When a robot's base axis overruns, something fixed must catch the lug under its turret, from either side. That is this part, 400 a year.

Take the seat on the base as z 0, with x pointing outward from a point 160 mm off the turning axis. The base gives two faced bosses, 32 mm across, tapped M12 at x −4, y ±36. The lug's flanks press at z 46, x 0, through bought polyurethane buffers: 40 mm across, 20 mm high, with an M8 × 6 stud. A buffer's face must stand 27 mm from the middle plane on each side.

Room: radii 130 to 183 mm from the axis up to z 34, and 140 to 183 mm from there up to z 68. As the turret turns, the boss round its motor's pinion sweeps past at radius 138, from z 36 up, and the motor's pad passes over at z 70.

The motor at its peak pushes with 1,900 N m / 0.16 m = 12 kN. A full-speed crash brings far more. Then this part may be spoiled, but it should give way before the castings do. It can be reached only with the turret lifted off.

The part must stay straight at 12 kN and bend in a crash, so it wants a ductile steel and one predictable weak section. S355 flat bar, milled, gives both.

It is a foot with an upright tongue. The tongue is 14 mm thick, which puts both buffer faces at 7 + 20 = 27 mm, and one M8 thread right through takes both 6 mm studs. It is 40 mm wide, like the buffers.

At the top of the 3 mm root fillets the lever is 21 mm. At 12 kN the stress is 12,000 × 21 / (40 × 14²/6) = 193 MPa, against a yield of 335 in bar this thick. Bending starts at about 21 kN.

The foot is 100 × 40 × 22 mm, with its outer corners cut back to follow the drum. Two M12 screws sit in counterbores. At about 60 kN each they hold 18 kN by friction, so the block doesn't shift at motor peak.

The part in CadQuery (millimetres):

```python
"""J1 stop block. A foot on z = 0, and a tongue that carries a buffer on each side."""

import cadquery as cq

CLEAR = {3: 3.4, 4: 4.5, 5: 5.5, 6: 6.6, 8: 9, 10: 11, 12: 13.5}

STUD_BUFFERS = {1: (40, 20, 8, 6), 3: (50, 45, 10, 15)}  # polyurethane stops of J1 and J3: diameter, height, the stud's thread and length
STOP_FACE = 112
STOP_Z = 158
STOP_FOOT, STOP_TONGUE, STOP_ROOT = (100, 22), 14, 3  # a crash at full speed bends the tongue, and the block is replaced
STOP_BOLTS = [(-4, y) for y in (-36, 36)]


def j1_block_plan():
    """The foot's outer corners are cut back to follow the drum."""
    half = STUD_BUFFERS[1][0] / 2
    side = [(-half, STOP_FOOT[0] / 2), (half - 10, STOP_FOOT[0] / 2), (half, STOP_FOOT[0] / 6)]
    return cq.Workplane("XY").polyline(side + [(x, -y) for x, y in side[::-1]]).close()


J1_BLOCK_HEIGHT = STOP_Z - STOP_FACE + STUD_BUFFERS[1][0] / 2

shoulders = (
    cq.Workplane("XY", origin=(0, 0, STOP_FOOT[1]))
    .pushPoints([(0, s * (STOP_TONGUE + STOP_FOOT[0]) / 2) for s in (1, -1)])
    .rect(STOP_FOOT[0], STOP_FOOT[0])
    .extrude(J1_BLOCK_HEIGHT)
)

root_edges = cq.selectors.BoxSelector(
    (-1, -STOP_TONGUE / 2 - 1, STOP_FOOT[1] - 1),
    (1, STOP_TONGUE / 2 + 1, STOP_FOOT[1] + 1),
)

body = (
    j1_block_plan()
    .extrude(J1_BLOCK_HEIGHT)
    .edges("|Z and (>Y or <Y)")
    .fillet(3)
    .cut(shoulders)
    .edges(root_edges)
    .fillet(STOP_ROOT)
)

# foot bolts, then the buffers' hole through the tongue
result = (
    body.copyWorkplane(cq.Workplane("XY", origin=(0, 0, STOP_FOOT[1])))
    .pushPoints(STOP_BOLTS)
    .cboreHole(CLEAR[12], 20, 13)
    .copyWorkplane(cq.Workplane("XZ", origin=(0, -STOP_TONGUE / 2, STOP_Z - STOP_FACE)))
    .hole(STUD_BUFFERS[1][2])
)
```
